- Fixed half of a drone arm's fold; 18,000 a year.
- Datum: x outward along the arm from the fold pin, y toward the pin, z up. Arm axis at y 0.
- Inboard: 40 mm carbon tube (±0.25), ending at x -2. A 10 mm cable runs inside.
- Fold pin: M5, vertical, at (0, 31.5). Swing: 0 to 115 degrees. Disc springs on the pin press the fork onto the moving half's lug with 1800 N, through 15 mm washers, so that friction holds a folded arm.
- Moving half: lug 14 thick, 8 radius, with a heel that reaches 11.9 from the pin and stops the fold at 115 degrees on the fork's floor, at y 23.2. From x 4 outward its round body, of 19.25 radius to x 15 and 21 from x 17.5 to 46, fills everything on the pin's side of y -6, and a 16.4 radius round the axis; by x 50 these have widened to y -6.5 and a 16.9 radius. Its centring cone has a radius of 16.2 at x 4 and 15.1 at x 1.
- Locking sleeve: 60-degree thread, 42 x 3, from x 34 to 46, with slimmer and shallower ridges than a standard M42 x 3 (crests 0.7 wide at 19.75 radius), then a cone of 19.25 radius at x 50. The thread's groove crosses the top at x 34.4.
- Load: 118 N up, 385 mm outboard of the pin.
- Outdoors, with spray chemicals.

The bending at the joint face is 118 N x 0.38 m = 45 N m, and the pin can't take that. So a tongue reaches outward to x 50 on the side away from the pin, with its share of the sleeve's thread outside. The thread's first groove leaves it 2.8 mm thick. There, taking all the bending, about 800 mm³ would see some 54 MPa; creep is still to be tested.

A conical seat takes the moving half's cone, so the joint closes without play. The fork has two prongs 4.9 mm thick, with a reamed 5.03 mm pin hole. Under the washers the springs press them with about 12 MPa.

The tube's socket is 56 mm long and 40.5 mm across, which leaves room for adhesive and the tube's tolerance. Four side holes take rivets near the neutral axis of the bending.

Glass-filled nylon is moulded with slides for socket, cradle and fork. Pockets keep the thick lugs from sinking. One lug is for a parking clip that isn't fitted here.

CAD program (build123d, mm):

```python
"""Hinge root."""

import math
from functools import cache
from build123d import *

X, Y, Z = Vector(1, 0, 0), Vector(0, 1, 0), Vector(0, 0, 1)
CUT, ASIDE = Mode.SUBTRACT, Mode.PRIVATE


def slope(degrees):
    return math.tan(math.radians(degrees))


def hole(at, along, d, depth, **more):
    """A hole that is drilled in a jig, reamed where it has ream, and tapped where it has tap and tap_depth."""
    return dict(at=list(at), along=list(along), d=d, depth=depth, **more)


DRAFT = 1
INNER_D, INNER_L, INNER_X = 40, 220, 96
BOND_PLAY = 0.5  # epoxy fills it in the hinge's sockets, and takes up the tubes' +-0.25
PIN_X, PIN_Y, PIN_HOLE, PIN_CORE = 318, 31.5, 5.03, 4.4
LUG_R, LUG_HALF, FORK_HALF, FORK_FLOOR = 8, 7, 12, 23.2
ROOT_R, ROOT_START, FACE_X, SPLIT_Y, SPLIT_PLAY = 23, -58, 4, -6, 0.1
SPIGOT_R = 16.2
SPIGOT_L = 3
SPIGOT_TAPER = 20
SEAT_X = FACE_X - SPIGOT_L
ROOT_RIVETS = (-46, -22)
RIVET_HOLE = 4.1
BARREL_R = 16.4
BARREL_END = 74
LOCK_D = 42
LOCK_PITCH = 3
LOCK_DEPTH = 1.5
LOCK_FLOOR = 0.7
LOCK_LEAD_IN = 0.4  # from the sleeve's rim to the middle of the first groove on top
LOCK_START, LOCK_END, CONE_END, CONE_R = 34, 46, 50, 19.25
ROOT_HOLES = ([hole((ROOT_START, 0, 0), X, INNER_D + BOND_PLAY, INNER_X + INNER_L - PIN_X - ROOT_START)]
              + [hole((x, side * ROOT_R, 0), Y * -side, RIVET_HOLE, 5) for x in ROOT_RIVETS for side in (-1, 1)]
              + [hole((0, PIN_Y, FORK_HALF), -Z, 4.8, 2 * FORK_HALF + 2, ream=PIN_HOLE)])


def turned(profile, at=(0, 0, 0), along=Z, mode=Mode.ADD):
    """Revolves (radius, height) corners about an axis."""
    frame = Plane(tuple(at), z_dir=tuple(along))
    with BuildSketch(Plane(frame.origin, x_dir=frame.x_dir, z_dir=-frame.y_dir)) as section:
        Polygon(*profile, align=None)
    return revolve(section.sketch, Axis(frame.origin, frame.z_dir), mode=mode)


def peg(d, start, end, at=(0, 0, 0), along=Z, draft=0, mode=Mode.ADD):
    """A round of diameter d at start, which narrows toward end by the draft."""
    return turned([(0, start), (d / 2, start), (d / 2 - abs(end - start) * slope(draft), end), (0, end)], at, along, mode)


def inset(corners, by):
    """An anticlockwise outline, moved inward."""
    moved = []
    for a, b, c in zip(corners[-1:] + corners[:-1], corners, corners[1:] + corners[:1]):
        n, m = (Z.cross(Vector(q) - Vector(p)).normalized() for p, q in ((a, b), (b, c)))
        moved.append(tuple(Vector(b) + (n + m) * (by / (1 + n.dot(m))))[:2])
    return moved


def outline(corners, radius=0, plane=Plane.XY):
    with BuildSketch(plane) as sketch:
        Polygon(*corners, align=None)
        if radius:
            fillet(sketch.vertices(), radius)
    return sketch.sketch


def box(x0, x1, y0, y1):
    return [(x0, y0), (x1, y0), (x1, y1), (x0, y1)]


def stack(corners, levels, radius=0, plane=Plane.XY, mode=Mode.ADD):
    """Lofts an outline through (height, inset) levels."""
    return loft([outline(inset(corners, by), radius, plane.offset(z)) for z, by in levels], ruled=True, mode=mode)


def pad(corners, start, end, radius=0, draft=0, plane=Plane.XY, mode=Mode.ADD):
    """Extrudes an outline from start to end, narrowing by the draft."""
    if draft:
        return stack(corners, [(start, 0), (end, abs(end - start) * slope(draft))], radius, plane, mode)
    return extrude(outline(corners, radius, plane.offset(start)), end - start, dir=plane.z_dir, mode=mode)


def parted(corners, half, radius=0, mode=Mode.ADD):
    """Extrudes an outline to both sides of the parting, with draft."""
    return stack(corners, [(-half, half * slope(DRAFT)), (0, 0), (half, half * slope(DRAFT))], radius, mode=mode)


def pegs(d, start, end, spots, draft=0, mode=Mode.ADD):
    """Like rounds along z, at several places."""
    one = peg(d, start, end, draft=draft, mode=ASIDE)
    add([Pos(x, y) * one for x, y in spots], mode=mode)


def drill(holes):
    tools = []
    for h in holes:
        r, depth = h.get("ream", h["d"]) / 2, h["depth"]
        mouth = [(h["tap"] / 2, -0.5), (h["tap"] / 2, h["tap_depth"]), (r, h["tap_depth"])] if "tap" in h else [(r, -0.5)]
        tools.append(turned([(0, -0.5), *mouth, (r, depth), (0, depth + r / slope(59))], h["at"], h["along"], ASIDE))
    if tools:
        add(tools, mode=CUT)


def socket_core(h, way=0, beyond=0, mode=CUT):
    """The drafted core, with its lead-in, of a socket that is drilled to size; a passage of diameter way goes on beyond it."""
    r, depth = h["d"] / 2, h["depth"]
    floor = r - 0.15 - depth * slope(0.6)
    cone = depth + (floor - way / 2) / slope(59)
    passage = [(way / 2 - beyond * slope(DRAFT), depth + beyond), (0, depth + beyond)] if way else []
    return turned([(0, 0), (r + 0.6, 0), (r - 0.15, 0.75), (floor, depth), (way / 2, cone), *passage], h["at"], h["along"], mode)


def lock_groove(floor, mouth, first, last):
    """A groove of the lock thread about z, from the radius of its floor to that of its mouth, between two angles."""
    with BuildLine() as path:
        Helix(LOCK_PITCH, LOCK_PITCH * (last - first) / 360, LOCK_D / 2)
    narrow, wide = LOCK_FLOOR / 2, LOCK_FLOOR / 2 + abs(mouth - floor) * slope(30)
    section = outline([(mouth, -wide), (mouth, wide), (floor, narrow), (floor, -narrow)], plane=Plane.XZ)
    return Pos(0, 0, LOCK_LEAD_IN + LOCK_PITCH * first / 360) * Rot(0, 0, first) * sweep(section, path.wire(), is_frenet=True, mode=ASIDE)


def hinge_thread(bare_turns, first, last):
    """A hinge half's share of the moulded thread, between two angles from the top. One helix serves both halves."""
    groove = Rot(0, 90, 180) * lock_groove(LOCK_D / 2 - LOCK_DEPTH, LOCK_D / 2 + 0.2, first, last)
    add([Pos(x, 0, 0) * groove for x in range(LOCK_START - bare_turns * LOCK_PITCH, LOCK_END + 1, LOCK_PITCH)], mode=CUT)


def barrel_room(play):
    """What the moving half takes of the stepped split."""
    with BuildPart() as room:
        peg(2 * (BARREL_R + play), FACE_X, BARREL_END + 20, along=X, draft=-0.6)
        pad([(FACE_X, SPLIT_Y - play), (BARREL_END + 20, SPLIT_Y - play - 1), (BARREL_END + 20, ROOT_R), (FACE_X, ROOT_R)], -25, 25)
    return room.part


def spigot_r(x):
    return SPIGOT_R + (x - FACE_X) * slope(SPIGOT_TAPER)


def spigot(start, end, mode=Mode.ADD):
    """The cone that centres the barrel in the root. The sleeve, closing the split, swings it home."""
    return turned([(0, start), (spigot_r(start), start), (spigot_r(end), end), (0, end)], along=X, mode=mode)


@cache
def make_hinge_root(blank=False):
    with BuildPart() as root:
        turned([(0, ROOT_START), (ROOT_R - 0.8, ROOT_START), (ROOT_R, ROOT_START + 0.8), (ROOT_R, FACE_X - 3),
                (LOCK_D / 2, FACE_X + 1.5), (LOCK_D / 2, LOCK_END), (CONE_R, CONE_END), (0, CONE_END)], along=X)
        add(barrel_room(SPLIT_PLAY), mode=CUT)
        hinge_thread(4, 0, 180)
        parted([(-17, 5), (FACE_X - 0.5, 5), (FACE_X - 0.5, PIN_Y), (-5, PIN_Y + 5), (-17, FORK_FLOOR - 1)], FORK_HALF)
        for end in (-FORK_HALF, FORK_HALF):
            peg(2 * LUG_R, 0, end, (0, PIN_Y, 0), draft=DRAFT)
        pad(box(-20, 20, FORK_FLOOR, 50), -LUG_HALF - 0.1, LUG_HALF + 0.1, mode=CUT)
        peg(PIN_CORE, -FORK_HALF, FORK_HALF, (0, PIN_Y, 0), mode=CUT)
        parted([(-15, -10), (-12, -35), (2, -35), (3.6, -10)], FORK_HALF, 3)  # lug for a parking clip, which this craft goes without
        for end in (-FORK_HALF, FORK_HALF):
            pad(box(-9.5, -1.5, -31.5, -23), end, math.copysign(1.5, end), 1.5, 2, mode=CUT)
            pegs(3, 1.4 * end, end / 2, [(0.3, 20.8)], DRAFT, CUT)
            pegs(3, 1.4 * end, end / 12, [(0.3, -21)], DRAFT, CUT)
        socket_core(ROOT_HOLES[0], 2 * spigot_r(SEAT_X), 4)
        spigot(SEAT_X, FACE_X, CUT)
        if not blank:
            drill(ROOT_HOLES)
    return root.part


result = make_hinge_root()
```
